- Turns the drive through a right angle in a small toy gearbox: from the motor's pinion to the first spur stage.
- Datum: this gear's own axis, a fixed 2 mm steel pin along z; z = 0 is the height of the motor's axis.
- Motor pinion: 9 teeth, module 0.5, tip radius 2.9, its axis square to the pin. Its teeth cover radii 5.8 to 10.3; the bare shaft reaches in to radius 4.5.
- Wanted between motor and this gear: about 3.7:1.
- Next gear: 35 teeth, module 0.5, 20 degrees, shifted inward by 0.3 module and its teeth thinned by 0.1 mm, axis 12 mm away, face from z = -0.6 to 1.6.
- Housing supports the back at z = -4.6, on a boss and a rib behind the mesh. A 5.5 mm bearing column stands on the axis 12 mm away. Another gear on the pin starts at z = 3.4.
- 8,000 rpm at the motor, 2.3 mN m stalled; light grease.

A bevel pair would need the motor pinion set exactly along its shaft. A face gear lets a plain pinion slide along its teeth, so I use 33 face teeth, for 3.67:1.

They stand between radii 8 and 9 on an 18.1 mm disc, which clears the bearing column by 0.2 mm. Each flank lies flatter toward the rim, as the pinion's involute asks. The tooth load is only 2.3 mN m / 2.25 mm = 1 N, so 1 mm of face is enough.

The 13-tooth pinion is moulded on the same disc. Its tips reach radius 3.9 and pass the motor shaft's end by 0.6. A 4.8 mm hub stands 0.3 proud of it, so the next gear rubs on a small ring and not on teeth.

Acetal runs on the steel pin with 0.1 mm of play. The gate sits in a dimple 0.5 deep in the back, so its stub cannot rub on the housing.

CAD program (FreeCAD, mm):

```python
"""Crown gear. Drawn where it runs: the teeth's thrust holds its back on the case's boss and rib."""

import math
import FreeCAD as App
import Part
from FreeCAD import Vector

DRAFT = 1
SIDES = (-1, 1)  # right, left
MODULE, PRESSURE_ANGLE, SHIFT, BACKLASH = 0.5, 20, 0.3, 0.1
CROWN_TEETH = 33
PINION_TEETH = 13
CROWN_DISC, CROWN_TIP, CROWN_PINION_END, CROWN_HUB_END = (-4.6, -3.05), -1.9, 3, 3.3
CROWN_FLANKS = [(8, 0.97, 0.37), (8.4, 1.27, 0.31), (9, 1.52, 0.21)]  # a face tooth's radius, foot and land
PIN_D = 2
GEAR_PLAY = 0.1
GATE_R, GATE_D, GATE_DEPTH = 5.8, 2.4, 0.5  # a dimple in each gear's web takes the gate's stub
BOSS_D = 4.8


def polar(r, angle):
    return Vector(r * math.cos(math.radians(angle)), r * math.sin(math.radians(angle)), 0)


def disc(d, z0, z1):
    return Part.makeCylinder(d / 2, z1 - z0, Vector(0, 0, z0))


def polygon(points):
    return Part.Face(Part.makePolygon(points + points[:1]))


def teeth(count, pinion=False):
    """Involute teeth, one of them on +x. Pinions are shifted outward; wheels are shifted inward and thinned by the backlash."""
    shift, pressure = SHIFT if pinion else -SHIFT, math.radians(PRESSURE_ANGLE)
    pitch = MODULE * count / 2
    base, tip, root = pitch * math.cos(pressure), pitch + MODULE * (shift + 1), pitch - MODULE * (1.25 - shift)
    involute = lambda a: math.tan(a) - a
    thick = MODULE * (math.pi / 2 + 2 * shift * math.tan(pressure)) - (0 if pinion else BACKLASH)
    half = lambda r: math.degrees(thick / 2 / pitch + involute(pressure) - involute(math.acos(min(base / r, 1))))
    start = max(base, root)
    radii = (start, (start + tip) / 2, tip)
    edges = []
    for k in range(count):
        a, step = 360 * k / count, 360 / count
        right, left = [[polar(r, a + side * half(r)) for r in radii] for side in SIDES]
        foot_right, foot_left = [polar(root, a + side * half(root)) for side in SIDES]
        if root < start:
            edges.append(Part.LineSegment(foot_right, right[0]))
        edges.append(Part.Arc(*right))
        edges.append(Part.LineSegment(right[-1], left[-1]))
        edges.append(Part.Arc(*left[::-1]))
        if root < start:
            edges.append(Part.LineSegment(left[0], foot_left))
        edges.append(Part.LineSegment(foot_left, polar(root, a + step - half(root))))
    return Part.Face(Part.Wire([e.toShape() for e in edges]))


def face_tooth(root):
    """A face tooth: its flanks lie flatter toward the rim"""
    faces = []
    for side in SIDES:
        lines = [
            Part.LineSegment(Vector(r, side * foot / 2, root), Vector(r, side * land / 2, CROWN_TIP)).toShape()
            for r, foot, land in CROWN_FLANKS
        ]
        faces += [Part.makeRuledSurface(a, b) for a, b in zip(lines, lines[1:])]
    for r, foot, land in (CROWN_FLANKS[0], CROWN_FLANKS[-1]):
        faces.append(polygon([
            Vector(r, -foot / 2, root),
            Vector(r, foot / 2, root),
            Vector(r, land / 2, CROWN_TIP),
            Vector(r, -land / 2, CROWN_TIP),
        ]))
    feet = [(r, foot) for r, foot, land in CROWN_FLANKS]
    lands = [(r, land) for r, foot, land in CROWN_FLANKS]
    for widths, z in ((feet, root), (lands, CROWN_TIP)):
        faces.append(polygon(
            [Vector(r, -w / 2, z) for r, w in widths] + [Vector(r, w / 2, z) for r, w in widths[::-1]]
        ))
    return Part.makeSolid(Part.makeShell(faces))


def gate_dimple(face):
    narrow = GATE_DEPTH * math.tan(math.radians(5 * DRAFT))
    return Part.makeCone(GATE_D / 2, GATE_D / 2 - narrow, GATE_DEPTH, Vector(GATE_R, 0, face))


back, root = CROWN_DISC
crown = disc(2 * CROWN_FLANKS[-1][0] + 0.1, back, root)
tooth = face_tooth(root)
crown_teeth = [tooth.rotated(Vector(0, 0, 0), Vector(0, 0, 1), 360 * k / CROWN_TEETH) for k in range(CROWN_TEETH)]
pinion = teeth(PINION_TEETH, True).translated(Vector(0, 0, root)).extrude(Vector(0, 0, CROWN_PINION_END - root))
hub = disc(BOSS_D, CROWN_PINION_END, CROWN_HUB_END)
gear = crown.multiFuse(crown_teeth + [pinion, hub]).removeSplitter()
gear = gear.cut(disc(PIN_D + GEAR_PLAY, back, CROWN_HUB_END))
gear = gear.cut(gate_dimple(back))

result = gear.removeSplitter()
Part.show(result)
```
